This rail carries one shaft bearing and the brake of a whirling arm, at the top of a stand. One is needed a year.

Measure from its front end and its top face.

- It lies on two posts, 25 mm square aluminium 6063 tubes centred at 12.5 and 852.5 mm. The front end meets a diagonal brace and the rear end is flush with the post.
- A flat bearing foot sits on top, held by two M4 screws on the centre line at 38 and 165 mm.
- A tie plate lies on the outer side, held by two M4 screws at 80 and 108 mm, 12.5 mm down.
- Braking puts a couple of 65 N m into the rail through the foot's two screws.
- Screws can be reached from outside only.
- A few spare M4 holes behind the foot are wanted.

The posts fix the length at 865 mm and suggest their own section. I use 25 × 25 × 2 tube in 6063-T6, sawn square and welded.

The foot's screws are 127 mm apart, so braking pulls up at one and presses down at the other with 65 / 0.127 = 512 N. The moment peaks at the rear screw with 53 N m. Through the section with its hole, about 1,100 mm³, that is 48 MPa. This spot is 140 mm from the post's weld, where the tube keeps its full strength of some 160 MPa.

With no access inside, the four fixing points get M4 rivet nuts in countersunk 6 mm holes, so foot and plate lie flat. These holes are drilled after welding, when the rail has stopped moving. Three spare holes lie at 183, 198 and 228 mm, one in the side and two on top. Plain 4.5 mm holes would hold no M4 screw, since no nut can be put behind them, so these too are 6 mm, countersunk and given rivet nuts like the other four. The moment falls off behind the foot's rear screw, so the stress at them stays below the 48 MPa there.

The part in OpenSCAD (millimetres):

```openscad
// Near top rail.
//
// The part's x runs back from the front end. Its origin lies on the tube's axis, so the top face is at z = 12.5; -Y is the outer, near side.
// X_POST, X_REAR and the places of the holes are given from the shaft's axis, 80 mm behind the front end.

$fn = 96;

TUBE = 25;
TUBE_WALL = 2;
HALF = TUBE / 2;
X_POST = -80;
X_REAR = 785;
HOLE_STEP = 30;
TIE_PLATE_X = [0, 28];
FOOT_BOLTS = [-42, 85];
RIVET_NUT_D = 6;
RIVET_NUT_HEAD = 7;
TOP = [0, 0, 0];    // turns from the upper face
NEAR = [90, 0, 0];
eps = 0.01;

module nut_hole(x, face) {
    translate([x, 0, 0]) rotate(face) {
        translate([0, 0, HALF - TUBE_WALL - eps])
            cylinder(d = RIVET_NUT_D, h = TUBE_WALL + 2 * eps);
        translate([0, 0, HALF - RIVET_NUT_HEAD / 2])
            cylinder(r1 = 0, r2 = RIVET_NUT_HEAD / 2 + eps, h = RIVET_NUT_HEAD / 2 + eps);
    }
}

// Spare rivet-nut holes at half steps, in the near and the upper face by turns.
module hole_rows(first, count) {
    for (k = [0 : count - 1])
        nut_hole(first + k * HOLE_STEP / 2, k % 2 == 1 ? TOP : NEAR);
}

module tube(length) {
    inside = TUBE - 2 * TUBE_WALL;
    difference() {
        translate([0, -HALF, -HALF])
            cube([length, TUBE, TUBE]);
        translate([-eps, -inside / 2, -inside / 2])
            cube([length + 2 * eps, inside, inside]);
    }
}

difference() {
    tube(X_REAR - X_POST);
    for (x = TIE_PLATE_X) nut_hole(x - X_POST, NEAR);
    for (x = FOOT_BOLTS) nut_hole(x - X_POST, TOP);
    hole_rows(103 - X_POST, 2);
    nut_hole(118 + HOLE_STEP - X_POST, TOP);
}
```
